A pair of cabinets hangs on two 50.8 mm square steel uprights, 655 mm high and joined at the top. The upright meant here is welded to the top of a larger tube; the other stands on an arm from that tube's side, which can twist. When someone pulls a cabinet door, the upright's foot weld can take nearly all of it. Please add a stay that shares the load, 20 a year.

Take the upright's foot as datum. The stay must stand beside the upright's outer side face, where the lower tube's top is flat for only 40 mm. Toward the back, that tube is free for 150 mm. Cabinets fill the space in front of and behind the upright itself, so the stay can't enter it. The pull is up to 200 N at the top, forward or back.

The stay leans against the upright's side face, outside the cabinets. Its thickness is set by the 40 mm of flat: rectangular tube of 50.8 × 38.1 mm fits there, and a 50.8 mm square tube would hang over the rounded corner. The 4.76 mm wall in S235 is easy to weld.

It leans 7.5°. With its foot 95 mm behind the upright's middle, its wide face laps the upright from about 330 mm up to the top, which gives long welds. The foot is mitred to the same 7.5° to stand flat; the top is cut square. The length is 670 mm along the middle.

A 200 N pull gives 131 N m at the foot. Over 95 mm that is 1.4 kN in the stay, or 2 MPa on about 720 mm².

The part in FreeCAD (millimetres):

```python
"""Column brace: the stay, in its own frame.

z runs up along the stay's middle, which leans 7.5 degrees forward on the machine, and x points to the front.
The middle of the mitred foot is at z = 10; it stands 95 behind the middle of the upright's foot."""

import FreeCAD as App
import Part
from FreeCAD import Vector

T5 = 4.76
TUBE_R = 7  # outer corner radius of the tube
COLUMN = 50.8
BRACE_W = 38.1
BRACE_LEAN = 7.5


def rounded_bar(wide, high, length, radius):
    """Rectangular bar along z with rounded corners."""
    bar = Part.makeBox(wide, high, length, Vector(-wide / 2, -high / 2, 0))
    corners = [e for e in bar.Edges if abs(e.CenterOfMass.z - length / 2) < 1e-6]
    return bar.makeFillet(radius, corners)


def box_tube(wide, high, wall, length, radius=TUBE_R):
    """Rectangular hollow section along z."""
    outer = rounded_bar(wide, high, length, radius)
    inner = rounded_bar(wide - 2 * wall, high - 2 * wall, length, radius - wall)
    return outer.cut(inner)


BRACE_L, BRACE_CUT = 680, 10

tube = box_tube(COLUMN, BRACE_W, T5, BRACE_L)

# everything below the mitred foot
waste = Part.makeBox(4 * COLUMN, 4 * COLUMN, 2 * COLUMN, Vector(-2 * COLUMN, -2 * COLUMN, -2 * COLUMN))
waste.Placement = App.Placement(Vector(0, 0, BRACE_CUT), App.Rotation(Vector(0, 1, 0), -BRACE_LEAN)) * waste.Placement

result = tube.cut(waste)
Part.show(result)
```
